A bought webcam becomes the nodding head of a robot and needs a new back. One is needed. The origin is the hinge pin: x right, y along the line of sight, z up.

- The hinge leaf lies underneath, rising 20 degrees towards the tail. Its M3 holes are at x ±8, y -7.4, z 4.6. Their screws are countersunk, and the heads stand 0.9 mm through the leaf into the back.
- A tilt rod's ball is at (0, -33.5, 29.5), on an M2 stud parallel to the leaf that seats 5.5 from the ball.
- A ranger's bracket is fixed by an M3 screw at x 0, y 5.5, from a seat at z 61.5.
- The webcam's egg-shaped face closes the back at y 10: 46 wide, z 3 to 60.5.
- Two 4.6 mm posts on the face end at x ±9, y -5.5, z 19. They take 2.2 mm screws from behind.
- The circuit board, 24 x 27, stands at y -2.
- A 4 mm USB cable leaves to the right of the rod.
- The head weighs 60 g. The rod pushes with up to 2 N in use. If the tilt servo stalls (0.35 N m on an 18.5 mm arm), it pushes with about 19 N where the arm is square to it, 34 N with the arm turned 45 degrees down, and 67 N with the arm turned 75 degrees up, where the rod passes only 5.2 mm from the servo's axis.

An egg-shaped shell with fixings on three sides, made once, is a job for powder printing. PA12 takes heat-set inserts, and the loose powder shakes out through the open front. The outside carries on the face's outline, with a nominal 1.5 mm wall.

Threads cut in nylon would wear, so there are four heat-set inserts. Two for the hinge sit in a 9 mm high foot, cut flat at the leaf's 20 degrees. They are sunk 1 mm below its face, clear of the screws' heads. One is in an 8 mm boss in the crown. The M2 one is in the tail, where the hollow stops 4.5 mm short of the end so that the rod pushes on solid material. A stalled servo's 67 N, 7.5 mm from the middle of the 4 mm insert, would press about 68 MPa into the nylon at its mouth, and PA12 bears about 48. The robot's program must therefore stop the servo's arm at 60 degrees up instead of 75, which costs the head 3 degrees of its view downward. The most is then the 34 N at the arm's lower end, which presses about 35 MPa. The holes are 4 mm for M3 and 3 mm for M2.

Two 4.8 mm wells from behind lead the case screws to a 1.5 mm floor, which they clamp against the posts. The cable leaves through a collar with a 4.2 mm bore, turned 35 degrees to the right, away from the rod. The bore does not grip the 4 mm cable, and alone it would let a pull reach the circuit board. A 2.5 mm cable tie is therefore drawn tight round the cable 20 mm from the board, while that stretch hangs out of the open front. As the face goes on, the cable is drawn back until the tie, its head upward, meets the collar. About 6 mm across, the tie passes between the walls of the two wells, 10.2 mm apart, but cannot enter the bore. The board stands about 16 mm from the collar, so the cable between tie and board stays slack.

The part in CadQuery (millimetres):

```python
"""Webcam shell. Takes the place of the bought camera's own back, in its shape, and has the bosses for hinge, ball stud and ranger that this lacks."""

import math
import cadquery as cq

KNUCKLE = 3.5
HINGE_HOLE_OUT, HINGE_HOLE_PITCH = 8.5, 16
HEAD_RELIEF = 5.2  # countersink in the foot for the part of the screw's head behind the leaf
LOOK_UP = 20
BALL_OUT = 5.5
STUD_L = 5
CAM_ROWS = [(-27.5, 10, 27.5, 52.5, 2.6), (-26.5, 11.5, 25, 54.5, 2.6), (-23, 13, 20, 57, 2.8), (-19, 13.5, 14.5, 59, 2.9), (-14, 14, 9, 60, 2.9), (-9, 15.5, 5.5, 60.5, 2.6),
            (-5, 18.5, 3.5, 61, 2.3), (-1, 21.5, 3, 61, 2), (3, 22.5, 2.5, 61, 1.9), (6.5, 23, 2.5, 61, 1.9), (10, 23, 3, 60.5, 1.85)]  # y, half width, bottom, top, fullness
CAM_WALL = 1.5
CAM_FLOOR_Y = -23
CAM_BOSS_Y = 5.5
CAM_BOSS_TOP = 61.5
CAM_BOSS_D = 8
TAIL_BOSS_D = 6.5
FOOT_BOSS_H = 9
INSERT_OVER = 1  # an insert's hole is this much wider than its thread
WELL_X, WELL_Z, WELL_D, WELL_FLOOR = 9, 19, 4.8, -7  # of the two case screws
POST_D = 4.6
POST_Y = -5.5
TAIL_BALL = (0, -33.5, 29.5)
CAM_CABLE, CAM_CABLE_DOWN, CAM_CABLE_RIGHT = (0, -22, 19), 5, 35  # the cable leaves to the side away from the push rod


def egg(rows, wall=0):
    """A smooth solid through egg-shaped sections across y."""
    sections = []
    for y, half, low, high, full in rows:
        shape = lambda v: math.copysign(abs(v) ** (2 / full), v)
        points = [cq.Vector((half - wall) * shape(math.sin(t)), y, (low + high) / 2 - ((high - low) / 2 - wall) * shape(math.cos(t))) for t in (k * math.pi / 8 for k in range(16))]
        sections.append(cq.Wire.assembleEdges([cq.Edge.makeSpline(points, periodic=True)]))
    return cq.Workplane(obj=cq.Solid.makeLoft(sections))


def at(location):
    """A workplane at a location."""
    return cq.Workplane(cq.Plane(location))


def wells(y):
    """The centres of the two case screws, on a workplane at y that looks to the back."""
    return cq.Workplane("XZ", origin=(0, y, WELL_Z)).pushPoints([(-WELL_X, 0), (WELL_X, 0)])


LEVEL = cq.Location((0, 0, 0), (1, 0, 0), -LOOK_UP)  # level in the robot, seen from the raised webcam
TAIL_SEAT = cq.Location(TAIL_BALL, (1, 0, 0), 90 - LOOK_UP) * cq.Location((0, 0, -BALL_OUT))
CROWN_SEAT = cq.Location((0, CAM_BOSS_Y, CAM_BOSS_TOP))
FOOT_SEAT = LEVEL * cq.Location((0, -HINGE_HOLE_OUT, KNUCKLE / 2))  # on the hinge's moving leaf
CABLE_EXIT = cq.Location(CAM_CABLE, (0, 0, 1), CAM_CABLE_RIGHT) * cq.Location((0, 0, 0), (1, 0, 0), 90 + CAM_CABLE_DOWN)

inside = [(y, half, low + (1 if y < -10 else 0), high, full) for y, half, low, high, full in CAM_ROWS]  # the sloping belly keeps its wall
hollow = (
    egg(inside, CAM_WALL)
    .cut(cq.Workplane("XZ", origin=(0, CAM_FLOOR_Y, 0)).rect(200, 200).extrude(20))
    .cut(wells(POST_Y + 1).circle(WELL_D / 2 + CAM_WALL).extrude(25))
)

shell = (
    egg(CAM_ROWS)
    .cut(hollow)
    .union(at(FOOT_SEAT).slot2D(HINGE_HOLE_PITCH + CAM_BOSS_D, CAM_BOSS_D).extrude(FOOT_BOSS_H))
    .cut(at(LEVEL * cq.Location((0, 0, KNUCKLE / 2))).rect(40, 60).extrude(-10))
    .copyWorkplane(at(FOOT_SEAT * cq.Location((0, 0, 0), (1, 0, 0), 180)))
    .pushPoints([(-HINGE_HOLE_PITCH / 2, 0), (HINGE_HOLE_PITCH / 2, 0)])
    .cskHole(3 + INSERT_OVER, HEAD_RELIEF, 90, depth=6.5)
)
shell = (
    shell
    .union(at(CROWN_SEAT).circle(CAM_BOSS_D / 2).extrude(-10))
    .cut(at(CROWN_SEAT).circle((3 + INSERT_OVER) / 2).extrude(-8))
    .union(at(TAIL_SEAT).circle(TAIL_BOSS_D / 2).extrude(-(STUD_L + 2)))
    .cut(at(TAIL_SEAT).circle((2 + INSERT_OVER) / 2).extrude(-(STUD_L + 1)))
    .union(at(CABLE_EXIT).circle(3.5).extrude(9 / 2, both=True))  # the cable's collar; a tie on the cable stops against its inner end
    .cut(at(CABLE_EXIT).circle(2.1).extrude(14 / 2, both=True))
    .cut(wells(WELL_FLOOR).circle(WELL_D / 2).extrude(25))
    .cut(wells(WELL_FLOOR).circle(2.6 / 2).extrude(-5))
    .cut(wells(POST_Y).circle(POST_D / 2 + 0.2).extrude(-2))  # pilots for the face's posts
)

result = shell
```
